The eyebrows of an animatronic head are two 2 mm ABS flaps joined by an ABS bar, and they rock together about 30° each way on a 1.5 mm steel shaft. Design the small bracket that hangs each flap on that shaft; 40 are needed a year. With the shaft as datum and the brows upright, the flap's rear face is 5 mm ahead. The bar, 2 mm thick and 5 high, lies against that face from 2 to 7 mm above the shaft. A fixed rib has its upper edge 5 mm behind and 7 mm below the shaft, and the bracket must clear it throughout the swing. The moving set weighs only a few grams, but pupils will touch the brows.

Each bracket must tie three things together: shaft, bar and flap. A flat ear of 2 mm ABS, standing square to the shaft, reaches all of them by its edges and cements to the two plastic ones.

Its front edge has a step. Below the bar it runs out to 5 mm and meets the flap; above, it stands back to 3 mm and meets the bar's rear face. The bar also rests on the step, so a finger pressing down on the brows loads plastic and not only a cement line.

The shaft's hole is 1.6 mm, a running fit on the wire, with 2.2 mm of material below and behind it. No corner of the ear is more than 7.6 mm from the shaft, while the rib's edge is 8.6 mm away, so the ear clears it at any angle. The upper rear corner is cut off at a slope. The piece is laser-cut, and the same shape serves left and right.

CAD program (OpenSCAD, mm):

```openscad
// Brow ear.

$fn = 96;

SHEET = 2;
WIRE_HOLE = 1.6;
FACE_Y = 77;
BROW_AXIS = [72, 257];
BROW_Z = 246;
BROW_H = 18;
BROW_BAR_H = 5;
// from the shaft
BROW_STANDOFF = FACE_Y - BROW_AXIS[0];
BROW_TOP = BROW_Z + BROW_H - BROW_AXIS[1];

step = BROW_TOP - BROW_BAR_H;

module ear() {
    linear_extrude(SHEET)
        difference() {
            polygon([
                [-3, -3],
                [BROW_STANDOFF, -3],
                [BROW_STANDOFF, step],
                [BROW_STANDOFF - SHEET, step],
                [BROW_STANDOFF - SHEET, BROW_TOP],
                [0, BROW_TOP],
                [-3, step]
            ]);
            circle(d = WIRE_HOLE);
        }
}

ear();
```
